Inside a robot's turret, three planet gears stand still while the ring round them turns the arm. This part holds their pins and clamps the slewing bearing's inner ring to the fixed plate.

Datum: turret axis, the plate's seat, z up, mm.
- Plate: three reamed 10 holes on a 39 circle at 0°, 120° and 240°; six M5 threads on a 44 circle, at 43° and 77° in each third.
- Pins: 10 diameter, z -5 to 25.
- Bearing inner ring: bore 60, z 3.5 to 11.5, on a spacer; shoulder 65.
- Planets: 23 diameter, from z 14.
- Sun gear through the middle: 20 diameter.
- The turning table's bore is 71.
- The ring gear slips at 130 N m, with 39 N m on the sun. Greased.
- Two a year.

The pins react both gears: 130 + 39 = 169 N m, or 169 / (3 × 0.0195) = 2.9 kN each. They are pressed through the carrier's full 13.3 mm and go on into the plate, so they carry the torque and the screws only clamp. 42CrMo4 keeps the 9.98 mm press holes tight under load that reverses.

It is turned as a 60 mm plug, 11.3 mm long, with a 65 × 2 mm flange. The flange rests on the bearing's ring and leaves the plug 0.2 mm clear of the plate, so the screws always clamp the ring. Its top, at z 13.5, leaves the planets 0.5 mm of play. Nothing holds them up on their pins, so they sink onto it and turn on it in the grease, pressed only by their own weight.

The planets' teeth turn over the edges of the screws, so the six M5 heads sink into counterbores 5.5 mm deep. A 21 mm bore lets the sun turn with 0.5 mm all round. The pin holes are reamed together with the plate's, or the three pins wouldn't share the load.

The part in CadQuery (millimetres):

```python
"""Turret carrier. Clamps the bearing's inner ring on the turret plate. The planets' pins go on into the plate, and take the torque.
z runs up from the plug's lower face, which lies 0.2 above the plate's seat"""

import math
import cadquery as cq


def sin(degrees):
    return math.sin(math.radians(degrees))


def cos(degrees):
    return math.cos(math.radians(degrees))


def circle_of(d, count, first=0):
    return [(d / 2 * cos(first + k * 360 / count), d / 2 * sin(first + k * 360 / count)) for k in range(count)]


CLEAR = {2: 2.4, 2.5: 2.9, 3: 3.4, 4: 4.5, 5: 5.5, 6: 6.6, 8: 9}  # ISO 273 medium
LEAD_IN = 0.5  # chamfer on shaft ends, spigots and bores
SLIDE = 0.02  # of a bearing's inner ring that no press sleeve reaches: it is pushed on by hand (g6)
PRESS = 0.02  # by which the hole for a dowel, or for a ring that only the fit holds, is under size
MODULE = 1
SUN_TEETH = 18
PLANET_TEETH = 21
PLANETS = 3
PLANET_CIRCLE = (SUN_TEETH + PLANET_TEETH) * MODULE
PLANET_PIN = 10
PLANET_PINS = circle_of(PLANET_CIRCLE, PLANETS)
DRUM_GAP = 0.5
TURRET_Z = 304
TURRET_T = 10
SLEW_BORE = 60
SLEW_H = 8
SLEW_SHOULDERS = (65, 71)
CLAMP_T = 3
CLAMP_GAP = 0.2
TURRET_FLOOR = TURRET_Z + TURRET_T - 1
SLEW_Z = TURRET_FLOOR + DRUM_GAP + CLAMP_T
TURRET_CARRIER = [(SLEW_BORE - SLIDE, SLEW_Z + SLEW_H - TURRET_FLOOR - CLAMP_GAP), (SLEW_SHOULDERS[0], 2)]
CARRIER_SCREWS = circle_of(44, PLANETS, 43) + circle_of(44, PLANETS, 77)
CARRIER_SUNK = 5.5

(plug_d, plug_h), (flange_d, flange_h) = TURRET_CARRIER

plug = cq.Workplane("XY").circle(plug_d / 2).extrude(plug_h).faces("<Z").edges().chamfer(LEAD_IN)
flange = (
    cq.Workplane("XY", origin=(0, 0, plug_h))
    .circle(flange_d / 2)
    .extrude(flange_h)
    .edges("%CIRCLE")
    .chamfer(LEAD_IN)
)

carrier = (
    plug.union(flange)
    .faces(">Z")
    .workplane(origin=(0, 0, 0))
    .hole(21)
    .edges(cq.selectors.RadiusNthSelector(0))
    .chamfer(LEAD_IN)
)
carrier = (
    carrier.faces(">Z")
    .workplane(origin=(0, 0, 0))
    .pushPoints(CARRIER_SCREWS)
    .cboreHole(CLEAR[5], 9.5, CARRIER_SUNK)
)
carrier = (
    carrier.faces(">Z")
    .workplane(origin=(0, 0, 0))
    .pushPoints(PLANET_PINS)
    .hole(PLANET_PIN - PRESS)
)

result = carrier
```
